The front of a plate reader frames the drawer's port and its flap door, and keeps room light out. In mm, from the middle (x), front face (y) and bench (z), it meets a cover 305 wide from z 18.5 to 203 at y 26, takes M3 screws from the frame there at x ±124, z 42 and 150, and presses a 3 mm foam seal round a 124.6 x 24 port centred on x -26.5, z 71. It holds a 184 x 36 x 8 door, centred on z 67.5, on 2 mm pins at y 5.5, z 54.5, out to x ±97.5, each held from behind by a keeper of 2 mm sheet that bears on the frame and has a toe past the pin's end, at x ±97.7 to ±99.7, the leg of its spring at x 82.5, and a 236 x 23 x 0.3 label at z 176.5 over an 18 x 1 mm key pad at x 102, and runs under a lid 70 wide at z 200.5; 1,000 a year.

Port, door, label and lid all meet in this one piece, so it is an open-backed shell, injection moulded in PC-ABS; 1,000 a year carry a tool that forms recess, bosses and hinge seats together. The main walls are 2.5 mm thick, and most faces along the mould's pull have 1 degree of draft.

The door lies in a recess 14 mm deep. From its floor a collar round the port stands 6 mm forward, to the back of the door, which stops on it. Behind the floor the collar runs on to y = 24 and squeezes the seal against the frame from 3 to 2 mm.

The hinge pins lie in 2.3 mm slots that are open to the rear, so the mould needs no slides from the side. The four screw bosses are cored down to the front skin, where solid plastic would leave sink marks. The label has a pocket of its own thickness, 0.3 mm, deepened to 1.3 mm for the key pad.

The part in CadQuery (millimetres):

```python
"""Bezel."""

import cadquery as cq


def span(size, middle=0):
    return middle - size / 2, middle + size / 2


WIDTH = 305
HEIGHT = 203
SEAM, TOP_R, LOW_R, SIDE_R = 26, 6, 16, 24
THIN = 1.5
FIT = 0.3
WALL = 2.5
DRAFT = 1
FOOT_H = 20
BOTTOM = FOOT_H - THIN
LABEL_W = 236
LABEL_H = 23
LABEL_T = 0.3
LABEL_Z = 176.5
KEY_X = 102
KEY_PAD = 18
KEY_SEAT = 1.3
DOOR_W = 184
DOOR_T = 8
RECESS_X, RECESS_Z, RECESS_Y = 92.6, (47.7, 86), 14
PORT_X, PORT_Z, PORT_W, PORT_H, PORT_R, COLLAR = -26.5, 71, 124.6, 24, 3, 1.5  # passes an SBS plate with its lid, 17.85 high
HINGE_Y = 5.5
HINGE_Z = 54.5
PIN_BORE = 2.1
TOE_X = (97.7, 99.7)
SEAT_X = 102
SEAT_H = 6.4
SLOT_H = 2.3
COIL_X = 82.5
SEAL_GAP = 2
LEG_HOLE = (1.6, 4.5)
LID_W = 70
LID_GAP = 0.6
BEZEL_SCREWS = [(x, z) for x in (-124, 124) for z in (42, 150)]
REAR = cq.Vector(0, 1, 0)
FORE = cq.Vector(0, -1, 0)


def upright(y):
    """The plane across the product at y; it looks to the front."""
    return cq.Workplane("XZ", origin=(0, y, 0))


def pad(y, u, v, radius, depth, taper=0):
    """A rounded rectangle between limits on the plane at y, extruded; it narrows by taper, to either side of the plane."""
    shape = cq.Sketch().rect(abs(u[1] - u[0]), abs(v[1] - v[0]))
    if radius:
        shape = shape.vertices().fillet(radius)
    plane = cq.Plane(
        origin=(sum(u) / 2, y, sum(v) / 2),
        xDir=(1, 0, 0),
        normal=FORE if depth > 0 else REAR,
    )
    return cq.Workplane(plane).placeSketch(shape).extrude(abs(depth), taper=taper)


def bezel_body(inset):
    return (
        pad(SEAM, span(WIDTH - 2 * inset), (BOTTOM + inset, HEIGHT - inset), 0, SEAM - inset, DRAFT)
        .faces("<Y").edges("|Z").fillet(SIDE_R - inset)
        .faces(">Z").edges("not >Y").fillet(TOP_R - inset)
        .faces("<Z").edges("not >Y").fillet(LOW_R - inset)
    )


def bezel_room(inset):
    return bezel_body(inset).cut(
        pad(0, span(LID_W + 2 * (LID_GAP + inset) + 0.5), (HEIGHT - WALL - 0.8 - inset, HEIGHT + 9), 0, -SEAM, DRAFT)
    )


port_x, port_z = span(PORT_W, PORT_X), span(PORT_H, PORT_Z)
collar_x, collar_z = span(PORT_W + 2 * COLLAR, PORT_X), span(PORT_H + 2 * COLLAR, PORT_Z)
bezel = (
    bezel_body(0)
    .cut(bezel_room(WALL))
    .cut(pad(0, span(LID_W + 2 * LID_GAP + 0.5), (HEIGHT - WALL - 0.8, HEIGHT + 9), 0, -SEAM, DRAFT))  # channel under the lid
    .union(pad(WALL, span(2 * (RECESS_X + WALL)), (RECESS_Z[0] + 1, RECESS_Z[1] + WALL), 2, -RECESS_Y, DRAFT))
    .union(pad(WALL, span(2 * SEAT_X), span(SEAT_H, HINGE_Z), 0, -RECESS_Y, DRAFT))  # seats of the hinge pins
    .cut(pad(0, span(2 * RECESS_X), RECESS_Z, 2, -RECESS_Y, DRAFT))
    .union(pad(RECESS_Y, collar_x, collar_z, PORT_R + COLLAR, RECESS_Y - DOOR_T, DRAFT))
    .union(pad(RECESS_Y + WALL, collar_x, collar_z, PORT_R + COLLAR, RECESS_Y + WALL + SEAL_GAP - SEAM, DRAFT))
    .cut(pad(DOOR_T, port_x, port_z, PORT_R, DOOR_T - SEAM, DRAFT))
    .cut(pad(0, span(LABEL_W + 2 * FIT), span(LABEL_H + 2 * FIT, LABEL_Z), 2, -LABEL_T))
    .cut(upright(0).center(KEY_X, LABEL_Z).circle(KEY_PAD / 2 + FIT).extrude(-KEY_SEAT))
    .cut(upright(0).center(KEY_X, LABEL_Z).circle(3).extrude(-WALL))  # for the key's lead
)
for x, z in BEZEL_SCREWS:  # bosses for inserts
    foot = cq.Vector(x, WALL, z)
    bezel = bezel.union(cq.Workplane(obj=cq.Solid.makeCone(4.2, 3.8, SEAM - WALL, foot, REAR)))
    bezel = bezel.cut(cq.Workplane(obj=cq.Solid.makeCone(1.7, 2, SEAM - WALL - 6, foot, REAR)))
bezel = bezel.cut(upright(SEAM).pushPoints(BEZEL_SCREWS).circle(2).extrude(6))
for s in (-1, 1):  # slots for pin and keeper, open to the rear
    for ends, floor in (((DOOR_W / 2, SEAT_X + 1), HINGE_Y - PIN_BORE / 2), ((TOE_X[0] - 0.2, TOE_X[1] + 0.2), WALL)):
        bezel = bezel.cut(
            pad(RECESS_Y + WALL, [s * x for x in ends], span(SLOT_H, HINGE_Z), 0, RECESS_Y + WALL - floor, DRAFT / 2)
        )
bezel = bezel.cut(
    upright(RECESS_Y).center(COIL_X, HINGE_Z + LEG_HOLE[1]).circle(LEG_HOLE[0] / 2).extrude(-WALL)
)  # for the spring's leg

result = bezel
```
